- This beam splits a press force equally between two smaller links in a fret-pressing tool. Measure from its centre pivot.
- Centre: a pin of 5.42 mm plain diameter, in a clevis with an 8.65 mm gap. The clevis roof is 8.3 mm up, with 1.5 mm corner radii. The beam tilts at least 10 degrees each way and must not jam there.
- Ends: pins of 3.42 mm plain diameter and 8.2 mm between head and nut, 12 mm to each side and 2.4 mm down. Allow 0.2 mm of end float.
- On each end pin hangs a plate 2.85 mm thick, with a 2.7 mm radius top and flanks falling at 51 degrees from horizontal. Its inner end rises as it turns, by at least 5 degrees.
- That inner end carries a screw flange of 6.3 mm diameter, centred 5.75 mm inward of the end pin and 7 mm below it.
- 1,000 N down at the centre, 500 N up at each end; no yielding at 1.5 times that.
- 2,000 a year, for a dry workshop.

Equal 12 mm arms split the force in half, and the beam is deepest in the middle, where bending peaks.

It is milled from C360 brass flat bar. One hub, the outline, bores and forks are cut in one clamping, which keeps the arms equal; the back follows.

- **Section:** 10.9 mm deep at the centre bore and 8 mm thick. The moment of 500 × 12 = 6,000 N·mm gives about 47 MPa there.
- **Forks:** 3.0 mm slots, open outwards for the cutter. The straight underside stops the screw flange when the plate has turned 10.4 degrees. The plate's flank then lies at about 40 degrees, so the fork floor slopes at 40 and clears it by 0.4 mm.
- **Hubs:** 0.25 mm high on each face. They take side thrust and keep the beam's edges from wedging in the roof's corners.
- **Weak spot:** the end bores have walls of about 1 mm, so these eyes need a proof load.

The model, in CadQuery:

```python
"""Main rocker."""

from math import cos, isclose, radians, sin, tan
import cadquery as cq

MAIN_ARM, MAIN_DROP = 12, 2.4          # main pivot to each rocker pivot
EYE_R = 2.7                            # ends of the rockers
MAIN_BORE, LINK_BORE = 5.5, 3.5        # H7, reamed in line through each fork, and in each link
HOLE_CHAMFER = 0.2                     # clears the fillet under a screw's head
SIDE_PLAY = 0.15                       # in each fork
MAIN_T, MAIN_CHAMFER = 8, 0.3
HUB_D, HUB_H = 8.5, 0.25               # thrust faces; they keep the edges from wedging in the roof's corners
HUMP_R, HUMP_BLEND, BACK_SLOPE = 5.8, 4, 20
FORK_CLEAR, FORK_SLOPE = 3.1, 40       # a fork's floor: distance from its pivot, and slope
SMALL_T = 2.85
HUB_T = MAIN_T + 2 * HUB_H
SLOT_W = SMALL_T + SIDE_PLAY
ROCKER_X = [-MAIN_ARM, MAIN_ARM]
MAIN_EYES = [(x, -MAIN_DROP) for x in ROCKER_X]


def polar(centre, radius, angle):
    return (centre[0] + radius * cos(radians(angle)), centre[1] + radius * sin(radians(angle)))


def hole_edges(part, d):
    return part.edges("%CIRCLE").filter(lambda edge: isclose(edge.radius(), d / 2, abs_tol=1e-6))


def main_rocker_blank():
    belly = -MAIN_DROP - EYE_R
    back_x, back_y = polar(MAIN_EYES[1], EYE_R, 90 - BACK_SLOPE)
    hump = (
        cq.Workplane("XZ")
        .moveTo(HUMP_R, 0)
        .threePointArc((0, HUMP_R), (-HUMP_R, 0))
        .close()
        .extrude(MAIN_T / 2, both=True)
    )
    return (
        cq.Workplane("XZ")
        .moveTo(-MAIN_ARM, belly)
        .lineTo(MAIN_ARM, belly)
        .threePointArc((MAIN_ARM + EYE_R, -MAIN_DROP), (back_x, back_y))
        .lineTo(0, back_y + back_x * tan(radians(BACK_SLOPE)))
        .lineTo(-back_x, back_y)
        .threePointArc((-MAIN_ARM - EYE_R, -MAIN_DROP), (-MAIN_ARM, belly))
        .close()
        .extrude(MAIN_T / 2, both=True)
        .union(hump)
        .edges("|Y").edges(">Z").fillet(HUMP_BLEND)
    )


hub = cq.Workplane("XZ").circle(HUB_D / 2).extrude(HUB_T / 2, both=True)
bores = (
    cq.Workplane("XZ")
    .circle(MAIN_BORE / 2)
    .pushPoints(MAIN_EYES)
    .circle(LINK_BORE / 2)
    .extrude(HUB_T, both=True)
)
fork = (
    cq.Workplane("XZ")
    .center(*MAIN_EYES[1])
    .transformed(rotate=(0, 0, FORK_SLOPE))
    .rect(2 * MAIN_ARM, 2 * FORK_CLEAR)
    .extrude(SLOT_W / 2, both=True)
)

rocker = main_rocker_blank().faces("|Y").edges().chamfer(MAIN_CHAMFER)
rocker = rocker.union(hub).cut(bores)
rocker = hole_edges(rocker, MAIN_BORE).chamfer(HOLE_CHAMFER)
rocker = hole_edges(rocker, LINK_BORE).chamfer(HOLE_CHAMFER)
rocker = rocker.cut(fork).cut(fork.mirror("YZ"))

result = rocker
```
